A cabinet shelf sags too much by itself. Two of these stiffen it from below, running lengthwise.

The shelf:
- A pan of 1.2 mm stainless 304, 1,152 x 590 mm, with rims 20 mm deep and 12 mm lips along the long edges. It rests on its ends.
- Load 981 N, spread evenly. Sag at most 4 mm, stress at most half the yield of 205 MPa.

Room under the shelf:
- 1,149.6 mm between the end rims, 18.8 mm from the underside of the sheet to the rims' lower edge.
- The sheet is perforated. Bands free of holes, 84 mm wide, are centred 100 mm either side of the shelf's middle line.

It is wiped with isopropanol. We need 4,000 a year.

Stiffness comes from steel far below the shelf's sheet, so I use a hat section: two feet on the sheet and a broad crown near the bottom of the space. It is 17.2 mm high, 1.6 mm short of the rims' edge, so it never touches what the shelf rests on.

The bending moment is 981 x 1,152 / 8 = 141 N·m. The bare pan, at about 14,000 mm⁴, reaches 185 MPa and sags 7 mm. With two ribs it has about 41,000 mm⁴: 55 MPa and 2.5 mm.

Over its feet the rib is 72 mm wide, which keeps 6 mm from the holes on each side and leaves flat feet for spot welds. It is 1,146 mm long, with 1.8 mm free at each end. I stay with 1.2 mm 304, as the shelf has, so the spot welds join equal sheets. It is laser cut and folded with four bends.

The model, in FreeCAD:

```python
"""Shelf rib, drawn upside down: z = 0 is the underside of the shelf's sheet, and +z points down from it, toward the crown."""

import FreeCAD as App
import Part
from FreeCAD import Vector

WALL = 1.2
SHELF_L = 1152
RIB_H = 16
corners = [(-36, 0), (-22, 0), (-22, RIB_H), (22, RIB_H), (22, 0), (36, 0)]
t = WALL
length = SHELF_L - 6

right = [Vector(-length / 2, y, z) for y, z in corners]
left = [
    Vector(-length / 2, y, z)
    for y, z in [
        (-36, t),
        (-22 - t, t),
        (-22 - t, RIB_H + t),
        (22 + t, RIB_H + t),
        (22 + t, t),
        (36, t),
    ]
]

# Closed section, with the bend radius at each corner (0 = sharp)
points = right + left[::-1]
radii = [0, 2 * t, t, t, 2 * t, 0] + [0, t, 2 * t, 2 * t, t, 0]

edges = []
last = points[-1]
for i, (p, r) in enumerate(zip(points, radii)):
    u = (points[i - 1] - p).normalize()
    v = (points[(i + 1) % len(points)] - p).normalize()
    start = p + u * r
    end = p + v * r
    edges.append(Part.LineSegment(last, start).toShape())
    if r > 0:
        middle = p + (u + v) * (r * (1 - 0.5 ** 0.5))
        edges.append(Part.Arc(start, middle, end).toShape())
    last = end

section = Part.Face(Part.Wire(edges))
strip = section.extrude(Vector(length, 0, 0))

result = strip
Part.show(result)
```
